In a transformer case, two rails on opposite walls carry the core on pads that stand 38 mm out from the walls. The load would twist the rails, so one member must tie them together. Coordinates in mm start midway between the walls, level with the undersides of the rails' shelves.

- Walls: inner faces at x ±328.
- Shelves: flat underneath from x ±274 to ±320; beyond that the rail's bend begins.
- Fixing: M10 carriage bolts, held by the shelves, point down at x ±290, y ±20.
- Load: two pads of 590 N on each rail.
- The rails may tilt by no more than 0.5°.
- The core's feet begin at z 16; the space below is free but for the rails' lower lips, which reach in from the walls to x ±304, with their tops at z -42.
- Nuts are tightened from below.
- Indoor air, up to 40 °C; 3,000 pieces a year.

What counts here is bending stiffness. Each rail puts 2 × 590 × 38 = 45,000 N mm into the end of the tie, over a span of 580 mm between bolts.

A flat strip, 90 × 4 mm, has a second moment of area of 480 mm⁴ and would tilt by 45,000 × 580 / (2 × 205,000 × 480) = 0.13 rad, or 7.6°. With both edges folded down to 30 mm, the same sheet has about 41,000 mm⁴, and the tilt falls to some 0.1°.

So it is a channel in 4 mm S235, laser-cut, folded and powder coated. The legs point down, where there is room, and its back lies flat under the shelves. At 638 mm long it ends 1 mm short of the rails' inside bends, so it can't ride up on them.

Four round 11 mm holes take the bolts. The square necks are held in the rails, and the 82 mm between the legs leaves room for a socket.

The part in CadQuery (millimetres):

```python
"""Cross channel. Bolted under both rails' shelves, so that the core's weight can't twist them off the sides; its back is z = 0"""

import cadquery as cq

PLATE_T = 4
CROSS_L, CROSS_W, CROSS_H, CROSS_BOLT_X, CROSS_BOLT_Y = 638, 90, 30, 290, 20
CLEAR = {6: 6.6, 10: 11}

t = PLATE_T
inside = (
    cq.Workplane("XY", origin=(0, 0, -CROSS_H))
    .box(CROSS_L, CROSS_W - 2 * t, CROSS_H - t, centered=(True, True, False))
    .edges("|X and >Z")
    .fillet(t)
)
channel = (
    cq.Workplane("XY", origin=(0, 0, -CROSS_H))
    .box(CROSS_L, CROSS_W, CROSS_H, centered=(True, True, False))
    .edges("|X and >Z")
    .fillet(2 * t)
    .cut(inside)
)
bolt_holes = (
    cq.Workplane("XY")
    .rarray(2 * CROSS_BOLT_X, 2 * CROSS_BOLT_Y, 2, 2)
    .circle(CLEAR[10] / 2)
    .extrude(-t)
)

result = channel.cut(bolt_holes)
```
